A combat robot's 32 kg disc needs a hub that carries it on two taper roller bearings, 40 × 80 × 19.75 mm, and takes the belt pulley's drive. Heights run up from the disc's underside: the disc is 35 mm thick, with a 110 mm bore, eight 11 mm holes on a 148 mm circle and windows that start 88 mm from the axis; the bearings' outward faces lie at 9 and 78 mm, each behind a 50 × 80 × 8 mm seal; the pulley, with a 90 mm bore and three 6 mm pins on a 110 mm circle, sits from 50 to 85 mm under an M90 × 2 nut 12 mm high. Hits put 50 kN sideways through the disc's mid-height at 3,500 rpm, and the belts slip at 80 N·m. The yearly need is one.

The hit arrives 17.5 mm up, almost level with the lower bearing, so I put that bearing inside the disc's bore. There the hub is 15 mm thick and the disc backs it all round. The 110 mm register carries the 50 kN, which leaves the screws to clamp.

A flange 172 mm across and 15 mm thick lies on the disc and stops 2 mm short of its windows. Eight M10 threads go through it. Above it the barrel narrows to 90 mm for the pulley and ends in the M90 × 2 thread, with a relief groove below.

Inside, a 72 mm shoulder, 29.5 mm wide, separates two 80 mm seats and sets the bearings' spacing. The three pin holes are 8 mm deep; at 80 N·m each pin carries about 485 N.

42CrMo4 suits the thin threaded wall. The hub is turned in two chuckings, then drilled, tapped and reamed.

The model, in CadQuery:

```python
"""Weapon hub. z = 0 is the underside of the disc."""

import math
import cadquery as cq

EDGE = 0.6  # chamfer of turned edges and lead-ins
SLIP = 0.04  # play of a register, off the shaft
PRESS = 0.02  # interference of a bearing's seat, N7 or m6


def polar(r, angle):
    return (r * math.cos(math.radians(angle)), r * math.sin(math.radians(angle)))


def ring_of(pcd, count, start=0):
    return [polar(pcd / 2, start + 360 * k / count) for k in range(count)]


PLATE_T = 10
BOTTOM_Z, TOP_Z = 20, 180
FLOOR_Z, ROOF_Z = BOTTOM_Z + PLATE_T, TOP_Z - PLATE_T
UPPER_DOUBLER_T, LOWER_DOUBLER_T = 8, 5
UPPER_DOUBLER_Z, LOWER_DOUBLER_Z = ROOF_Z - UPPER_DOUBLER_T, FLOOR_Z + LOWER_DOUBLER_T  # their inner faces
DISC_Z, DISC_T = 55, 35
REGISTER_D = 110
REGISTER_PLAY = 0.08
HUB_PCD, HUB_SCREW_ANGLE = 148, 4
HUB_SCREWS = ring_of(HUB_PCD, 8, HUB_SCREW_ANGLE)
B30208 = (40, 80, 19.75, 18, 16)
CUP_D, TAPER_T = B30208[1:3]
SEAT_H = 19
SEAT_NOSE_H = 10
LOWER_CONE_Z, UPPER_CONE_Z = LOWER_DOUBLER_Z + SEAT_H + SEAT_NOSE_H, UPPER_DOUBLER_Z - SEAT_H - SEAT_NOSE_H  # their backs
FLANGE_D, FLANGE_T = 172, 15
BARREL_D = 90
HUB_SHOULDER_D = 72
PULLEY_Z, PULLEY_H = DISC_Z + DISC_T + FLANGE_T, 35
NUT_Z = PULLEY_Z + PULLEY_H
NUT_H = 12
HUB_RELIEF_D, HUB_RELIEF_W = 87, 4
DRIVE_PINS = ring_of(110, 3, 26.5)
PIN_D = 6
PIN_SEAT = 8

flange, nut = DISC_T + FLANGE_T, NUT_Z - DISC_Z
top = nut + NUT_H
lower, upper = LOWER_CONE_Z + TAPER_T - DISC_Z, UPPER_CONE_Z - TAPER_T - DISC_Z

register_r = (REGISTER_D - REGISTER_PLAY) / 2
barrel_r = (BARREL_D - SLIP) / 2  # M90 x 2 at the top
cup_r = (CUP_D - PRESS) / 2

# Half section of the turned piece: up the outside, down the bores
section = [
    (cup_r, 0),
    (register_r, 0),
    (register_r, DISC_T),
    (FLANGE_D / 2, DISC_T),
    (FLANGE_D / 2, flange),
    (barrel_r, flange),
    (barrel_r, nut - HUB_RELIEF_W),
    (HUB_RELIEF_D / 2, nut - HUB_RELIEF_W),
    (HUB_RELIEF_D / 2, nut),
    (barrel_r, nut),
    (barrel_r, top),
    (cup_r, top),
    (cup_r, upper),
    (HUB_SHOULDER_D / 2, upper),
    (HUB_SHOULDER_D / 2, lower),
    (cup_r, lower),
]

hub = (
    cq.Workplane("XZ")
    .polyline(section)
    .close()
    .revolve(360, (0, 0, 0), (0, 1, 0))
    .edges("<Z or >Z")  # both ends
    .chamfer(EDGE)
    .edges(cq.selectors.RadiusNthSelector(-1))  # flange rim
    .chamfer(EDGE)
    .edges(cq.selectors.RadiusNthSelector(0))  # shoulder between the cups
    .chamfer(EDGE)
)

hub = (
    hub.copyWorkplane(cq.Workplane("XY", origin=(0, 0, flange)))
    .pushPoints(HUB_SCREWS)
    .hole(10)  # tapped M10
    .pushPoints(DRIVE_PINS)
    .hole(PIN_D, PIN_SEAT)  # H7
    .pushPoints(DRIVE_PINS)
    .hole(PIN_D - 0.2, PIN_SEAT + 1.5)
)

result = hub
```
